- The two lifting chains of a fork carriage end on this beam, and through it lift the carriage with its 1,400 kg.
- Positions are forward from the bulkhead's face and sideways from the centre line.
- Chains: at 48 forward, 175 to each side, 7.4 kN up in each. They end in M16 shanks that are adjusted by nuts.
- Side plates of the carriage: 15 mm steel, rear edges at 78 forward, inner faces 173 from the centre.
- The mast's rails run past on both sides. Their flanges start at 60 forward and 195 from the centre, and must not be touched.
- It also carries a junction box (centre 48 forward, 108 to one side, screws 60 apart), a cable tensioner with an M8 stud (86, 154), and from below a measuring wire's M5 end (36, 136).
- 300 a year.

The chains pull 30 mm behind the side plates' edges but almost in line with them sideways, so the beam hardly bends across its width. What remains is 7.4 kN × 30 mm, or 222 N m, on each side. With 25 mm of thickness, even 60 mm of width keeps that to 36 MPa. It is laser-cut from S355 and welded to the side plates.

The outline steps round its neighbours. Between the side plates it reaches forward to 130 mm, which gives 52 mm of weld on each. Behind their edges it widens to 190 mm from the centre, 5 mm short of the rails' flanges. Behind the flanges it widens again to 205 mm, which leaves 21 mm of steel outside each 17.5 mm chain hole.

The thickness also takes every small thread blind: two M4 and one M8 from above, one M5 from below. They are drilled in a jig with the chain holes.

The part in FreeCAD (millimetres):

```python
"""Anchor beam. Between the side plates; the chains lift the carriage by it"""

import FreeCAD as App
import Part
from FreeCAD import Vector

SIDES = (-1, 1)
Z = Vector(0, 0, 1)
PITCH = {3: 0.5, 4: 0.7, 5: 0.8, 6: 1, 8: 1.25, 10: 1.5, 12: 1.75, 16: 2}
CLEAR = {3: 3.4, 4: 4.5, 5: 5.5, 6: 6.6, 8: 9, 10: 11, 12: 13.5, 16: 17.5}
WIRE_X = 36
WIRE_Y = 136
INNER_RAIL_T = 14
INNER_Y = 240
GUIDE_REACH = 38
SHELF_T = 25
PULLEY_X = -8
CHAIN_Y = 175
CHAIN_R = 56
PULLEY_FLANGE = 4
TREAD_W = 26
LEAD_GROOVE_W = 8
PULLEY_Y = CHAIN_Y + TREAD_W / 2 + PULLEY_FLANGE
LEAD_Y = PULLEY_Y - 2 * PULLEY_FLANGE - TREAD_W - LEAD_GROOVE_W / 2
SIDE_PLATE_X, SIDE_PLATE_T, SIDE_PLATE_Y = 78, 15, INNER_Y - INNER_RAIL_T - GUIDE_REACH
BEAM_X = 28
BEAM_END = 130
BEAM_EAR = (56, 205)
BOX_Y = 108
BOX_SCREW = 30
TENSIONER_X = 86


def both_ways(*corners):
    """A face that is symmetric about its x axis, from the corners of one half."""
    points = [Vector(x, y, 0) for x, y in corners]
    points += [Vector(x, -y, 0) for x, y in reversed(corners)]
    return Part.Face(Part.makePolygon(points + points[:1]))


def holes(d, places, depth, axis=Z):
    """Cutters for holes that go in from places, against axis."""
    return [Part.makeCylinder(d / 2, depth + 1, place + axis, -axis) for place in places]


def blind_thread(size, places, depth, axis=Z):
    """A tapped hole, drilled three pitches deeper than its thread."""
    return (holes(size, places, depth, axis)
            + holes(size - PITCH[size], places, depth + 3 * PITCH[size], axis))


ear_x, ear_y = BEAM_EAR
inner, chain_x = SIDE_PLATE_Y - SIDE_PLATE_T, PULLEY_X + CHAIN_R

part = both_ways(
    (BEAM_X, ear_y),
    (ear_x, ear_y),
    (ear_x, SIDE_PLATE_Y + 2),
    (SIDE_PLATE_X, SIDE_PLATE_Y + 2),
    (SIDE_PLATE_X, inner),
    (BEAM_END, inner),
).extrude(Vector(0, 0, SHELF_T))

# The outer corners of the ears
corners = [e for e in part.Edges
           if abs(e.CenterOfMass.x - BEAM_X) < 1e-6
           and abs(abs(e.CenterOfMass.y) - ear_y) < 1e-6]
part = part.makeFillet(10, corners)

cutters = holes(CLEAR[16], [Vector(chain_x, s * CHAIN_Y, SHELF_T) for s in SIDES], SHELF_T + 1)
cutters += blind_thread(4, [Vector(chain_x, BOX_Y + s * BOX_SCREW, SHELF_T) for s in SIDES], 8)
cutters += blind_thread(5, [Vector(WIRE_X, WIRE_Y, 0)], 10, -Z)
cutters += blind_thread(8, [Vector(TENSIONER_X, LEAD_Y, SHELF_T)], 14)

result = part.cut(cutters)
Part.show(result)
```
